Housing of an air gripper, 10,000 a year. Datum: cylinder axis, rear face z = 0; x along finger travel.

- Piston: 40 mm, 0.7 MPa, works from z = 11 to 43. Rod 16 mm, seal 22 x 3 mm.
- Rear: 42 mm spigot, 4 deep; DIN 472 ring 42; cap flange 41.8 mm, shoulder z = 7.05.
- Levers: 13.5 mm wide, entering along x; 6 mm shafts at x = ±25, z = 70, 950 N each, locked from the front. Arms dip to z = 52.5 near the axis.
- Front, z = 83: guide on M5 at (±32, ±18.3), 4 mm pins at (24, -15), (-24, 15).
- Host: thickness 48 ±0.05. M8 at x = ±28, z = 49 (broad faces); y = ±16, z = 58 (narrow); (28, 16), (-28, -16) (rear). 5 mm pin at (-29, 15).
- M5 air ports on the +x face.
- Magnetic switches, 4 mm round and 6 mm square, slide along z.

The switch grooves run lengthwise, so an extruded section in 6063-T6 gives all six at once. It is sawn, then machined on six sides, because an extruded face won't hold 48 ±0.05 mm.

The thinnest wall at the cylinder, beside a round groove, is 3.3 mm. At 0.7 MPa its hoop stress is 0.7 x 20 / 3.3 = 4 MPa. Burnishing, hard anodising and polishing let the piston run directly in the bore.

A 14 mm slot, open at both narrow faces, lets the levers slide in from the sides. Its floor is at z = 55, and a well to z = 50.5 clears the dipping arms by 2 mm. That leaves a 7.5 mm wall for the rod and its seal.

The ports stand at z = 12 and 41, so that their 2.5 mm passages reach both ends of the stroke. A 0.6 mm lead-in at the rear protects the seals as they enter.

The model, in FreeCAD:

```python
"""Body."""

import math
import FreeCAD as App
import Part
from FreeCAD import Vector

PITCH = {2: 0.4, 5: 0.8, 8: 1.25}
TAP_DRILL = {2: 1.6, 5: 4.2, 8: 6.8}
DRILL_POINT = 140
REAMING, PILOT_PAST = 0.2, 1  # a fitted hole is drilled this much smaller and deeper
MOUTH = 0.4  # chamfer of tapped and reamed holes
BODY_W, BODY_T, BODY_H = 72, 48, 83
BODY_CORNER, BODY_EDGE, PROFILE_R = 1, 0.4, 0.5
SWITCH_X, SWITCH_D, SWITCH_DEPTH = 15, 4.3, 3.4  # round switch grooves
SWITCH_MOUTH = [(4, 0), (3.1, 0.7), (2.4, 0.7), (1.6, 1.5)]  # half width, depth
SQUARE_W, SQUARE_DEPTH = 6.2, 12.5  # square switch grooves in the narrow faces, which reach as near to the magnet as the round ones
MOUNT_M, MOUNT_X, MOUNT_Y = 8, 28, 16
MOUNT_Z, MOUNT_DEPTH = 49, 13
SIDE_MOUNT_Z = 58
REAR_MOUNTS, REAR_MOUNT_DEPTH = [(MOUNT_X, MOUNT_Y), (-MOUNT_X, -MOUNT_Y)], 17
REAR_PIN_AT, REAR_PIN_D, REAR_PIN_DEPTH = (-29, 15), 5, 5  # 5 H9 for the host's pin
RECESS_D, RECESS_DEPTH = 42, 4  # 42 H9 for the host's spigot
BORE, BORE_END = 40, 43
BORE_LEAD = (0.6, 1)  # lead-in for the piston seal and the cap's O-ring, across and along
ROD_BORE = 16
SLOT_W, SLOT_FLOOR = 14, 55
WELL_L, WELL_FLOOR, WELL_R = 32, 50.5, 6.5  # where the slotted arms dip
PORT_M, PORT_Y, PORT_DEPTH, PASSAGE_D = 5, -11, 5.5, 2.5  # M5 x 0.8 air ports
OPEN_PORT_Z, CLOSE_PORT_Z, PASSAGE_DEPTH = 12, 41, 21
RING_T = 1.75
RING_GROOVE_D, RING_GROOVE_W = 44.5, 1.85
CAP_Z = RECESS_DEPTH + RING_T
FLANGE_H = 1
CAP_PLAY = 0.3
CAP_SHOULDER = CAP_Z + FLANGE_H + CAP_PLAY
ROD_SEAL_OD = 22
ROD_GROOVE_Z = 44.8
ROD_GROOVE_W = 3.4
SHAFT_X, SHAFT_Z, SHAFT_BORE = 25, 70, 6
SHAFT_MOUTH = 0.6
SET_M = 5
SET_DEPTH = 11.5
SET_AT = [(SHAFT_X, 15), (-SHAFT_X, -15)]
SCREW_M = 5
SCREW_DEPTH = 12  # of its thread in the body
SCREW_AT = [(sx * 32, sy * 18.3) for sx in (-1, 1) for sy in (-1, 1)]
PIN_D = 4
PIN_AT = [(24, -15), (-24, 15)]
PIN_SEAT, PIN_IN_BODY = PIN_D - 0.02, 6  # pressed into the body


def point_length(d):
    return d / 2 / math.tan(math.radians(DRILL_POINT / 2))


def core_depth(m, depth):
    """A blind thread is drilled three pitches deeper than it is tapped."""
    return depth + 3 * PITCH[m]


def turned(profile):
    """A solid of revolution about z, from (radius, z) corners."""
    points = [Vector(r, 0, z) for r, z in profile]
    face = Part.Face(Part.makePolygon(points + points[:1]))
    return face.revolve(Vector(0, 0, 0), Vector(0, 0, 1), 360)


def stepped_hole(d, depth, pilot, pilot_depth, mouth=MOUTH):
    """A tapped or reamed hole down from z = 0, with its deeper pilot."""
    return turned([(0, 0), (0, -pilot_depth - point_length(pilot)), (pilot / 2, -pilot_depth), (pilot / 2, -depth),
                   (d / 2, -depth), (d / 2, -mouth), (d / 2 + mouth, 0)])


def tapped_hole(m, depth, mouth=MOUTH):
    return stepped_hole(m, depth, TAP_DRILL[m], core_depth(m, depth), mouth)


def fitted_hole(pin, d, depth):
    return stepped_hole(d, depth, pin - REAMING, depth + PILOT_PAST)


def through_hole(d, length, mouth=MOUTH):
    """A hole along z, centred on the origin and chamfered at both ends."""
    r, h = d / 2, length / 2
    return turned([(0, -h), (r + mouth, -h), (r, mouth - h), (r, h - mouth), (r + mouth, h), (0, h)])


def facing(shape, at, way):
    """A copy of the shape with its origin at a point and its z axis along way."""
    placement = App.Placement(Vector(*at), App.Rotation(Vector(0, 0, 1), Vector(*way)))
    return shape.transformed(placement.toMatrix())


def rounded(path):
    """Arcs (start, middle, end) that round the inner corners of an open path."""
    points = [Vector(x, y, 0) for x, y in path]
    arcs = []
    for a, b, c in zip(points, points[1:], points[2:]):
        back, ahead = (a - b).normalize(), (c - b).normalize()
        half = back.getAngle(ahead) / 2
        reach = PROFILE_R / math.tan(half)
        middle = b + (back + ahead).normalize() * (PROFILE_R / math.sin(half) - PROFILE_R)
        arcs.append((b + back * reach, middle, b + ahead * reach))
    return arcs


def mirrored(arcs, sx, sy):
    """The arcs mirrored, and reversed so that they carry the outline on."""
    return [tuple(Vector(sx * p.x, sy * p.y, 0) for p in reversed(arc)) for arc in reversed(arcs)]


def body_profile():
    """The extruded section, with its six switch grooves."""
    face, side = -BODY_T / 2, BODY_W / 2
    r, neck = SWITCH_D / 2, SWITCH_MOUTH[-1][0]
    # One flank of a round groove, about x = 0
    flank = rounded([(-SWITCH_X, face)] + [(-w, face + depth) for w, depth in SWITCH_MOUTH]
                    + [(-neck, face + SWITCH_DEPTH)])
    # The rounding between the neck and the round of the groove
    middle = Vector(0, face + SWITCH_DEPTH, 0)
    across = neck + PROFILE_R
    offset = Vector(-across, -math.sqrt((r + PROFILE_R) ** 2 - across ** 2), 0)
    centre = middle + offset
    start = Vector(-neck, centre.y, 0)
    end = middle + offset * (r / (r + PROFILE_R))
    flank.append((start, centre + (start + end - centre * 2).normalize() * PROFILE_R, end))
    groove = flank + [(end, middle + Vector(0, r, 0), Vector(-end.x, end.y, 0))] + mirrored(flank, -1, 1)
    # A quarter of the outline, from the middle of a broad face to the middle of a narrow one
    quarter = [tuple(p + Vector(SWITCH_X, 0, 0) for p in arc) for arc in groove]
    quarter += rounded([(SWITCH_X + SWITCH_MOUTH[0][0], face), (side - BODY_CORNER, face), (side, face + BODY_CORNER),
                        (side, -SQUARE_W / 2), (side - SQUARE_DEPTH, -SQUARE_W / 2), (side - SQUARE_DEPTH, 0)])
    half = quarter + mirrored(quarter, 1, -1)
    arcs = half + mirrored(half, -1, 1)
    edges = []
    last = arcs[-1][2]
    for start, middle, end in arcs:
        if last.distanceToPoint(start) > 1e-6:
            edges.append(Part.LineSegment(last, start).toShape())
        edges.append(Part.Arc(start, middle, end).toShape())
        last = end
    return Part.Face(Part.Wire(edges))


profile = body_profile()
seat, bore, rod = RECESS_D / 2, BORE / 2, ROD_BORE / 2
cylinder = turned([
    (0, 0), (seat + MOUTH, 0), (seat, MOUTH),
    (seat, RECESS_DEPTH), (RING_GROOVE_D / 2, RECESS_DEPTH),
    (RING_GROOVE_D / 2, RECESS_DEPTH + RING_GROOVE_W), (seat, RECESS_DEPTH + RING_GROOVE_W),
    (seat, CAP_SHOULDER), (bore + BORE_LEAD[0], CAP_SHOULDER), (bore, CAP_SHOULDER + BORE_LEAD[1]),
    (bore, BORE_END), (rod + MOUTH, BORE_END), (rod, BORE_END + MOUTH),
    (rod, ROD_GROOVE_Z), (ROD_SEAL_OD / 2, ROD_GROOVE_Z),
    (ROD_SEAL_OD / 2, ROD_GROOVE_Z + ROD_GROOVE_W), (rod, ROD_GROOVE_Z + ROD_GROOVE_W),
    (rod, BODY_H), (0, BODY_H)])
shaft_bore = through_hole(SHAFT_BORE, BODY_T, SHAFT_MOUTH)
mount, rear_mount = tapped_hole(MOUNT_M, MOUNT_DEPTH), tapped_hole(MOUNT_M, REAR_MOUNT_DEPTH)
broad_mount = stepped_hole(MOUNT_M, MOUNT_DEPTH, TAP_DRILL[MOUNT_M], BODY_T / 2)
port = tapped_hole(PORT_M, PORT_DEPTH, MOUTH / 2)
screw_hole = tapped_hole(SCREW_M, SCREW_DEPTH)
set_hole = stepped_hole(SET_M, SET_DEPTH, TAP_DRILL[SET_M], BODY_H - SHAFT_Z)
pin_hole, rear_pin_hole = fitted_hole(PIN_D, PIN_SEAT, PIN_IN_BODY), fitted_hole(REAR_PIN_D, REAR_PIN_D, REAR_PIN_DEPTH)

body = Part.makeBox(BODY_W, BODY_T, BODY_H, Vector(-BODY_W / 2, -BODY_T / 2, 0))
body = body.makeChamfer(BODY_CORNER, [e for e in body.Edges if e.BoundBox.ZLength > 1])
body = body.makeChamfer(BODY_EDGE, [e for e in body.Edges if e.BoundBox.ZLength < 1])
body = body.common(profile.extrude(Vector(0, 0, BODY_H)))
body = body.cut(cylinder)
body = body.cut(Part.makeBox(BODY_W, SLOT_W, BODY_H, Vector(-BODY_W / 2, -SLOT_W / 2, SLOT_FLOOR)))
well = Part.makeBox(WELL_L, SLOT_W, SLOT_FLOOR - WELL_FLOOR, Vector(-WELL_L / 2, -SLOT_W / 2, WELL_FLOOR))
well = well.makeFillet(WELL_R, [e for e in well.Edges if e.BoundBox.ZLength > 1])
body = body.cut(well)
# Broad faces: lever shafts, and M8 mounting threads whose core hole runs through
for s in (-1, 1):
    body = body.cut(facing(shaft_bore, (s * SHAFT_X, 0, SHAFT_Z), (0, 1, 0)))
for sx in (-1, 1):
    for sy in (-1, 1):
        body = body.cut(facing(broad_mount, (sx * MOUNT_X, sy * BODY_T / 2, MOUNT_Z), (0, sy, 0)))
# Narrow faces: M8 mounting threads, and the two ports with their passages
for sx in (-1, 1):
    for sy in (-1, 1):
        body = body.cut(facing(mount, (sx * BODY_W / 2, sy * MOUNT_Y, SIDE_MOUNT_Z), (sx, 0, 0)))
for z in (OPEN_PORT_Z, CLOSE_PORT_Z):
    body = body.cut(facing(port, (BODY_W / 2, PORT_Y, z), (1, 0, 0)))
    body = body.cut(Part.makeCylinder(PASSAGE_D / 2, PASSAGE_DEPTH, Vector(BODY_W / 2, PORT_Y, z), Vector(-1, 0, 0)))
# Front face: guide screws, set screws and pins
for hole, spots in ((screw_hole, SCREW_AT), (set_hole, SET_AT), (pin_hole, PIN_AT)):
    for x, y in spots:
        body = body.cut(hole.translated(Vector(x, y, BODY_H)))
# Rear face: M8 mounting threads and the pin hole
for hole, spots in ((rear_mount, REAR_MOUNTS), (rear_pin_hole, [REAR_PIN_AT])):
    for x, y in spots:
        body = body.cut(facing(hole, (x, y, 0), (0, 0, -1)))

result = body.removeSplitter()
Part.show(result)
```
